This part slides on the cross axis and carries the whole second axis. Datum: middle of the runner's top; x right, y rearward, z up.

- Runner: M3 threads at (±7.5, ±14).
- Second rail: along y on top, 24 mm wide, y −48 to 96; M4 screws at y −40, 0, 40, 80.
- Its motor: 42 mm square, front face at y 110, axis z 40; pilot 22 mm, M3 on a 31 mm square.
- Cross-axis nut: flange face at x −26, axis y 47, z −24; 8 mm screw, M3 at ±8 mm in y.
- M3 studs at (16, −48.5) and (16, 95.5); M3 sensor screw at (38, 82).
- A fixed inductive sensor at x 85, y 23, 1 mm below the datum plane, must switch after 43 mm of travel to the right.
- A cable tie near (34, 97).

The motor has its screw as its shaft, and the two must be adjustable to the second axis's nut. The screw can pass on 100 N. 200 a year.

Nut and motor need faces square to each other, one below the plate and one above. A single 5 mm blank with two bends gives both, with no joints to align. An inductive sensor sees steel at full range, so the plate is steel, blackened, and its right edge at x 42 is the target.

The rail covers the runner's screws, so those are countersunk. M4 threads cut straight into 5 mm have seven turns, which saves nuts; the one over the runner would have no room.

The motor's holes are 4.5 mm for M3 and its seat is 24 mm for the 22 mm pilot. It can shift 0.75 mm each way before it is tightened.

A 100 N pull on the screw acts 35 mm above the plate: 3,500 N mm on a section of 42 × 5² / 6 = 175 mm³, or 20 MPa. One slot near the rear edge leaves a 5 mm bridge for the cable tie.

CAD program (CadQuery, mm):

```python
"""Carriage, in the machine's coordinates: the brief's datum lies at (0, 88, 312)."""

import math

import cadquery as cq

UP, DOWN, LEFT, BACK = (0, 0, 1), (0, 0, -1), (-1, 0, 0), (0, 1, 0)
CLEAR = {2: 2.4, 3: 3.4, 4: 4.5}


def grid(xs, ys):
    return [(x, y) for y in ys for x in xs]


def span(size, middle=0):
    return middle - size / 2, middle + size / 2


def square(pitch):
    return grid(span(pitch), span(pitch))


def shifted(points, origin):
    return [(x + origin[0], y + origin[1]) for x, y in points]


DECK = (254, 258)
TIE_SLOT, TIE_BRIDGE = (8, 4), 9  # the slot's length and width; it lies half of TIE_BRIDGE in front of the cable tie
DECK_TIE = (34, 185.5)
BEAM, BEAM_Y = (288, 40), 88  # the cross rail lies on top of its beam
RUNNER = (46, 40, 14)
RUNNER_HOLES = grid(span(15), span(28))
Y_TRAVEL = 91
Y_RAIL = (40, 184)
Y_RAIL_HOLES = (48, 88, 128, 168)
Y_PARK = 157
BEAM_TOP = DECK[1] + BEAM[1]
CARRIAGE_T = 5
CARRIAGE_EDGE = 42
CARRIAGE_Z = BEAM_TOP + RUNNER[2]
MOTOR = (42, 34)
MOTOR_HOLES = square(31)
NUT_HOLES = grid(span(16), [0])
MOTOR_SEAT, MOTOR_CLEAR = 24, 4.5
X_MOTOR = (-85, 135, 288)
X_NUT = -26
Y_MOTOR = (0, 198, 352)
BUFFER_D, BUFFER_OFF = 7, 16
Y_BUFFERS = grid([BUFFER_OFF], span(Y_TRAVEL + RUNNER[0] + BUFFER_D, Y_PARK - Y_TRAVEL / 2))
HOME_NOSE = 17
HOME_GAP = 1
Y_HOME = (RUNNER[1] / 2 + HOME_GAP + HOME_NOSE, 170)


def slab(xs, ys, zs):
    return (
        cq.Workplane("XY")
        .box(xs[1] - xs[0], ys[1] - ys[0], zs[1] - zs[0], centered=False)
        .translate((xs[0], ys[0], zs[0]))
    )


def flange(root, out, rise, width, height, t):
    """A square bend of inner radius t, from the middle of a sheet's edge on its inner face."""
    normal = cq.Vector(*out).cross(cq.Vector(*rise))
    s = math.sqrt(0.5)
    return (
        cq.Workplane(cq.Plane(origin=root, xDir=out, normal=normal))
        .moveTo(0, 0)
        .threePointArc((t * s, t - t * s), (t, t))
        .lineTo(t, height)
        .lineTo(2 * t, height)
        .lineTo(2 * t, t)
        .threePointArc((2 * t * s, t - 2 * t * s), (0, -t))
        .close()
        .extrude(width / 2, both=True)
    )


t, top, nut = CARRIAGE_T, CARRIAGE_Z + CARRIAGE_T, (X_NUT, *X_MOTOR[1:])

carriage = (
    slab((X_NUT + t, CARRIAGE_EDGE), (Y_RAIL[0] - 4.5, Y_MOTOR[1] - 2 * t), (CARRIAGE_Z, top))
    .union(flange((X_NUT + t, X_MOTOR[1], CARRIAGE_Z), LEFT, DOWN, 34, CARRIAGE_Z - X_MOTOR[2] + 14, t))
    .union(flange((0, Y_MOTOR[1] - 2 * t, top), BACK, UP, MOTOR[0], Y_MOTOR[2] + MOTOR[0] / 2 + 2 - top, t))
)

# motor flange
carriage = (
    carriage.copyWorkplane(cq.Workplane("ZX", origin=Y_MOTOR))
    .pushPoints([(0, 0)])
    .hole(MOTOR_SEAT, t)
    .pushPoints(MOTOR_HOLES)
    .hole(MOTOR_CLEAR, t)
)

# nut flange
carriage = (
    carriage.copyWorkplane(cq.Workplane("YZ", origin=nut))
    .pushPoints([(0, 0)])
    .hole(9, t)
    .pushPoints(NUT_HOLES)
    .hole(3, t)
)

# plate
carriage = (
    carriage.copyWorkplane(cq.Workplane("XY", origin=(0, 0, top)))
    .pushPoints([(DECK_TIE[0], DECK_TIE[1] - TIE_BRIDGE / 2)])
    .slot2D(*TIE_SLOT)
    .cutBlind(-t)
    .pushPoints(grid([0], Y_RAIL_HOLES))
    .hole(4, t)
    .pushPoints(Y_BUFFERS + [Y_HOME])
    .hole(3, t)
    .pushPoints(shifted(RUNNER_HOLES, (0, BEAM_Y)))
    .cskHole(CLEAR[3], 6.8, 90, t)
)

result = carriage
```
